To steer, a pool robot turns a water-directing drum through 145 degrees each way, and this small gear drives it from a gearmotor, under water. The drum has 64 teeth of module 1.25 and 20 degrees, 6 mm wide, on an axis 50 mm away; it may need 1.2 N m at the peak. Heights are from the lower face of the drum's teeth. The motor's 6 mm shaft, flattened to 5 mm over its last 10 mm, ends at that height and has an M3 thread in its end for a pan-head screw 2.4 mm high. A fixed plate lies 8 mm above, and the shaft seal's housing reaches up to 13.5 mm below. Yearly need: 40,000.

With 50 mm between centres and 64 teeth on the drum, the pinion has 16 teeth and gears down 4 to 1. The peak at the pinion is then 0.3 N m, or 30 N at the teeth. At the tips it is 27 N, 2.8 mm above a root that is 1.65 mm thick and 6 mm wide. That gives roughly 28 N/mm² at the tooth root, under half of what moulded acetal yields at, and acetal runs wet without grease. Loaded acetal cracks from sharp corners, though, so the root corners have a radius of 0.3 mm. The drum's tips stay 0.31 mm off the root, so they clear it.

The shaft ends level with the teeth's lower face, so the grip has to lie below them. A hub 11 mm across reaches down 9 mm, with a D-shaped bore that takes the torque on the flat. It still clears the seal's housing by 4.5 mm.

Above the shaft's end is a 2.5 mm floor, which the M3 screw pulls down on the shaft. The screw's head lies in a recess 14.5 mm across and 3.5 mm deep, below the top of the teeth and clear of the plate. The recess leaves a ring about 1.2 mm thick under the teeth.

The part in build123d (millimetres):

```python
"""Selector pinion."""

import math
from build123d import *

DRAFT = 0.6
CLEAR = {2.9: 3.2, 3: 3.3, 3.5: 3.8, 4: 4.3, 4.2: 4.5}
DRUM_MODULE = 1.25
SELECTOR_TEETH = 16
SELECTOR_SHAFT = 6
SELECTOR_FLAT = 5
SELECTOR_HUB = 9
TOOTH_ROOT = 0.3  # radius in the root corners, as acetal cracks from sharp ones
CUT = Mode.SUBTRACT


def tan(degrees):
    return math.tan(math.radians(degrees))


def polar(radius, degrees, centre=(0, 0)):
    return centre[0] + radius * math.cos(math.radians(degrees)), centre[1] + radius * math.sin(math.radians(degrees))


def rect(x0, x1, y0, y1, r=0):
    return [(x0, y0, r), (x1, y0, r), (x1, y1, r), (x0, y1, r)]


def outline(corners, z=0, inset=0):
    """A closed wire through corners (u, v) or (u, v, radius), moved inward by inset."""
    spots = [Vector(c[0], c[1], z) for c in corners]
    hand = math.copysign(1, sum(a.cross(b).Z for a, b in zip(spots, spots[1:] + spots[:1])))
    edges, ends = [], []
    for k, corner in enumerate(corners):
        a, b = (spots[k] - spots[k - 1]).normalized(), (spots[(k + 1) % len(spots)] - spots[k]).normalized()
        turn = math.atan2(a.cross(b).Z, a.dot(b))
        tip = spots[k] + Vector(-a.Y - b.Y, a.X + b.X) * (hand * inset / (1 + a.dot(b)))
        if len(corner) > 2 and corner[2]:
            r = max(corner[2] - inset * hand * math.copysign(1, turn), 0.3)
            back = r * abs(math.tan(turn / 2))
            edges.append(Edge.make_three_point_arc(tip - a * back, tip + (b - a).normalized() * (r / math.cos(turn / 2) - r), tip + b * back))
            ends.append((tip - a * back, tip + b * back))
        else:
            edges.append(None)
            ends.append((tip, tip))
    lines = [Edge.make_line(p[1], q[0]) for p, q in zip(ends, ends[1:] + ends[:1])]
    return Wire([e for pair in zip(edges, lines) for e in pair if e])


def prism(corners, z0, z1, draft=0, on=Plane.XY, inset=0):
    """The outline at z0, drawn out to z1; it narrows on the way by the draft angle."""
    if not draft:
        return on.location * Solid.extrude(Face(outline(corners, z0, inset)), (0, 0, z1 - z0))
    return on.location * Solid.make_loft([outline(corners, z0, inset), outline(corners, z1, inset + abs(z1 - z0) * tan(draft))], ruled=True)


def block(x0, x1, y0, y1, z0, z1, draft=0, r=0):
    return prism(rect(x0, x1, y0, y1, r), z0, z1, draft)


def post(d, z0, z1, at=(0, 0), draft=0, on=Plane.XY):
    """A round post or hole, d across at z0, that narrows toward z1 by the draft angle."""
    base, high = Plane((*at, z0), x_dir=(1, 0, 0), z_dir=(0, 0, z1 - z0)), abs(z1 - z0)
    return on.location * (Solid.make_cone(d / 2, d / 2 - high * tan(draft), high, base) if draft else Solid.make_cylinder(d / 2, high, base))


def gear(module, teeth, z0, z1, shift=0, backlash=0.25, tip=1, root=1.25, draft=DRAFT):
    """Involute teeth of 20 degrees, one of them on +x, that narrow from z0 to z1 by the draft."""
    pitch, angle = module * teeth / 2, math.radians(20)
    base, involute = pitch * math.cos(angle), lambda a: math.tan(a) - a

    def section(z, inset):
        top, foot = pitch + (tip + shift) * module - inset, pitch - (root - shift) * module - inset
        start = max(base, foot)
        def half(r):
            lean = math.acos(min(base / r, 1))
            return math.degrees((math.pi / 2 + 2 * shift * math.tan(angle)) / teeth + involute(angle) - involute(lean) - backlash / 2 / pitch - inset / base)
        edges = []
        for k in range(teeth):
            spot = lambda r, way, step=0: Vector(*polar(r, 360 * (k + step) / teeth + way * half(r)), z)
            rise, fall = ([spot(r, way) for r in (start, (2 * start + top) / 3, top)[::-way]] for way in (-1, 1))
            edges += [Edge.make_three_point_arc(*rise), Edge.make_line(rise[-1], fall[0]), Edge.make_three_point_arc(*fall)]
            gap = [fall[-1], *([spot(foot, 1), spot(foot, -1, 1)] if foot < base else []), spot(start, -1, 1)]
            edges += [Edge.make_line(a, b) for a, b in zip(gap, gap[1:])]
        return Wire(edges)
    if not draft:
        return Solid.extrude(Face(section(z0, 0)), (0, 0, z1 - z0))
    return Solid.make_loft([section(z0, 0), section(z1, abs(z1 - z0) * tan(draft))], ruled=True)


def flatted(d, flat, z0, z1):
    """A round seat with a flat on +x, to size at its floor z1."""
    return post(d, z1, z0, draft=-0.55) & block(-d, flat - d / 2, -d, d, z1, z0, -0.55)


with BuildPart() as pinion:
    teeth, foot = gear(DRUM_MODULE, SELECTOR_TEETH, 0, 6, 0, 0.3, draft=0), DRUM_MODULE * (SELECTOR_TEETH / 2 - 1.25)
    add(teeth.fillet(TOOTH_ROOT, [e for e in teeth.edges().filter_by(Axis.Z) if math.hypot(e.center().X, e.center().Y) < foot + 0.1]))
    add(post(11, 0, -SELECTOR_HUB, draft=1))
    add(post(14.5, 6, 2.5, draft=1), mode=CUT)
    add([flatted(SELECTOR_SHAFT + 0.06, SELECTOR_FLAT + 0.06, -SELECTOR_HUB, 0), post(CLEAR[3], -5, 6)], mode=CUT)

result = pinion.part
```
